- Opens a suction cup to the air when the leg of a climbing toy pulls, and carries the leg's load into the foot.
- Heights are from the glass, on the foot's axis.
- Seat: flat at z 7.25 round a 1.6 mm vent, with a recess 2.6 mm across at its mouth. An O-ring 2 × 1 seals on it, squeezed by a tenth.
- Round the seat, an ABS cone: 6.6 mm across at z 7.25, widening upward at 12 degrees to the axis, with a slot 1.9 mm wide on one side against turning.
- A spring, 6.4 mm outside and 5.6 inside, presses down at z 9.6 with 1.2 N.
- The valve lifts 1 mm, to a stop ring at z 10.6 whose bore is 6.7 mm.
- The leg's cap holds the top from z 29.1 to 30.3 and must keep it from turning; a 2.2 × 6.5 tapping screw enters through 1.2 mm of cap.
- Load: 2.3 N with 85 N mm of bending. Two cones 19 mm apart share the bending, with 4.5 N of side load on each: the one round the seat, and an upper one between the leg's cap and the foot's tube.
- That tube stands round the stem from z 16.4 to 28.8. Its bore narrows upward from 5.4 to 5.1 mm, and the stem must not touch it.
- 240,000 a year.

Low friction decides the material: the cone must part from its seat under side load, so the valve is moulded in acetal, which slides well on ABS.

The nose is 2.1 mm across, with a small bead that keeps the O-ring on. The bead stands only 0.03 mm proud all round, an undercut of 3% on a solid nose: acetal strips from a mould over about 5% at most, and a bead of 0.09 mm would be an undercut of 8%. The O-ring, stretched from 2 to 2.1 mm, also grips the nose by itself. The disc starts at z 8.15, which leaves 0.9 mm for the 1 mm cord. Its rim follows the 12-degree cone with 0.1 mm of play, so the O-ring closes first and the cone takes only side load. At z 9.6 the disc is 7.4 mm across: it carries the spring and, after 1 mm, meets the stop ring.

A key 1.3 mm wide runs in the seat's slot. The stem is 4.9 mm across at its foot, clear of the spring, and tapers for draft. One flat along it lets the leg's cap hold it while the screw is driven. The screw bites 5.3 mm. Its 1.75 mm pilot runs 14 mm deep and also cores the upper two thirds of the stem. The lowest 6.6 mm stay solid, up to 4.9 mm thick, right over the O-ring's face: acetal may sink there, so that face must be measured on the first mouldings. Parting at the disc's top keeps seams off cone and nose.

CAD program (FreeCAD, mm):

```python
"""Foot valve. It hangs from the leg. Its nose carries the O-ring, and its disc lifts the foot by the stop ring if the spring is overcome"""

import math
import FreeCAD as App
import Part
from FreeCAD import Vector

DRAFT, FINE = 0.7, 0.55  # degrees; FINE on posts, pegs and their holes
BEAD = 0.03  # height of the ring that keeps the O-ring on the nose; low enough to strip from the mould
PILOT = 1.7
STEM_TOP = 30.3
HUB_TOP = 16.2
HUB_BORE = 10.6
CONE = 12
CONE_PLAY = 0.1
SEAT_Z = 7.25
SEAT_CONE_D = 6.6
SEAL_H = 0.9
NOSE_D = 2.1
VALVE_Z = SEAT_Z + SEAL_H
VALVE_T = 1.45
VALVE_KEY = 1.3
STEM_D = 4.9
STEM_FLAT = 2.15
VALVE_TOP = VALVE_Z + VALVE_T
LEAN = math.tan(math.radians(DRAFT))


def post(root, tip, d):
    """A finely tapered post, or its hole, d across at its root."""
    run = tip - root
    return Part.makeCone(d / 2, d / 2 - run.Length * math.tan(math.radians(FINE)), run.Length, root, run)


def flatted(d, flat, z):
    """A round with a flat on +y."""
    half = math.sqrt((d / 2) ** 2 - flat ** 2)
    left, right = Vector(-half, flat, z), Vector(half, flat, z)
    arc = Part.Arc(left, Vector(0, -d / 2, z), right)
    return Part.Wire([arc.toShape(), Part.LineSegment(right, left).toShape()])


def stem():
    """The valve's stem; the leg's cap holds its flat while the screw is driven."""
    sections = []
    for z in (VALVE_TOP, STEM_TOP):
        more = -(z - VALVE_TOP) * LEAN
        sections.append(flatted(STEM_D + 2 * more, STEM_FLAT + more, z))
    return Part.makeLoft(sections, True, True)


def seat_cone(z):
    """The radius of the lower cone, in the seat."""
    return SEAT_CONE_D / 2 + (z - SEAT_Z) * math.tan(math.radians(CONE))


nose, rim = NOSE_D / 2, lambda z: (seat_cone(z) - CONE_PLAY, z)
points = [(0, SEAT_Z - 0.4), (nose - 0.25, SEAT_Z - 0.4), (nose + BEAD, SEAT_Z + 0.05), (nose, SEAT_Z + 0.25), (nose, VALVE_Z), rim(VALVE_Z), rim(VALVE_TOP), (0, VALVE_TOP)]
profile = Part.Face(Part.makePolygon([Vector(x, 0, z) for x, z in points + points[:1]]))
valve = profile.revolve(Vector(0, 0, 0), Vector(0, 0, 1), 360)

key = Part.makeBox(VALVE_KEY, HUB_BORE / 2 - 0.6 - STEM_D / 2, 1.2, Vector(-VALVE_KEY / 2, STEM_D / 2, VALVE_TOP - 1.2))
valve = valve.fuse(key).removeSplitter()
valve = valve.fuse(stem()).removeSplitter()

top_edges = [e for e in valve.Edges if e.CenterOfMass.z > STEM_TOP - 0.01]
valve = valve.makeChamfer(0.2, top_edges)
valve = valve.cut(post(Vector(0, 0, STEM_TOP), Vector(0, 0, HUB_TOP), PILOT + 0.05))

result = valve
Part.show(result)
```
